Four of these covers, 6,000 a year, close the gear space of an air gripper around its two turning shafts and hold their bearings. Distances run outward from the shaft's middle: the pinion ends at 4.5 mm, the housing's bore is 17 mm and widens to 18 at 12 mm, the shaft is 11 mm thick up to 8.25, a 10 x 15 x 4 ball bearing lies from 9 to 13, and a retaining ring with a 14.2 mm bore and 0.1 mm of play stands from 13. An 11 x 1.5 O-ring seals the shaft and a 15 x 1 O-ring the housing against 0.7 MPa, whose 92 N of outward thrust must not pass through the balls.

Seal and bearing must share one axis, so the bearing seat, both grooves and the outside are turned in a single chucking, in free-cutting brass.

The cover runs from 5 to 13 mm, 0.5 clear of the pinion. Its 17.9 mm flange stops on the step in the housing, and its rim ends flush with the bearing. Air therefore pushes the rim onto the retaining ring. The floor of the seat stands 0.3 mm from the bearing, more than the ring's play, so the balls stay out of that path.

The shaft seal's groove is 13.7 mm across, a squeeze of 10 per cent for low drag. The still seal sits on 15.4 mm and is squeezed 20. Between the two grooves 0.85 mm of brass is left.

The model, in CadQuery:

```python
"""Seal cover. Z points outward from its inner end, which lies 5 mm from the shaft's middle."""

import cadquery as cq

LEAD = 0.3
HEAD_Y = 30
CROSS_D = 17
MOUTH_DEPTH = 3
BEARING_D = 15
BEARING_W = 4
BEARING_Y = 9
RING_Y = BEARING_Y + BEARING_W
LAND_D = 11
COVER_Y, COVER_D, COVER_FLANGE_D, COVER_BORE, COVER_RELIEF = 5, 16.95, 17.9, 11.2, 0.3
COVER_L = RING_Y - COVER_Y
COVER_FLANGE_Z = HEAD_Y / 2 - MOUTH_DEPTH - COVER_Y
COVER_FLOOR = BEARING_Y - COVER_RELIEF - COVER_Y
SHAFT_SEAL_GROOVE = (13.7, 0.9, 2)
COVER_SEAL_GROOVE = (15.4, 1.5, 1.3)


def half_section(*points):
    """The outline (radius, z) of a round piece, to be revolved about Z."""
    return cq.Workplane("XZ").polyline(points).close()


def groove_section(groove, mouth_d):
    """The section of a ring groove from its floor out (or in) to mouth_d."""
    d, start, width = groove
    return half_section((d / 2, start), (mouth_d / 2, start), (mouth_d / 2, start + width), (d / 2, start + width))


r, flange, bore, seat = COVER_D / 2, COVER_FLANGE_D / 2, COVER_BORE / 2, BEARING_D / 2
cover = (
    half_section(
        (bore, 0), (r - LEAD, 0), (r, LEAD), (r, COVER_FLANGE_Z), (flange, COVER_FLANGE_Z), (flange, COVER_L),
        (seat + LEAD, COVER_L), (seat, COVER_L - LEAD), (seat, COVER_FLOOR), (bore, COVER_FLOOR))
    .revolve(360, (0, 0, 0), (0, 1, 0))
    .cut(groove_section(SHAFT_SEAL_GROOVE, LAND_D).revolve(360, (0, 0, 0), (0, 1, 0)))
    .cut(groove_section(COVER_SEAL_GROOVE, CROSS_D).revolve(360, (0, 0, 0), (0, 1, 0)))
)

result = cover
```
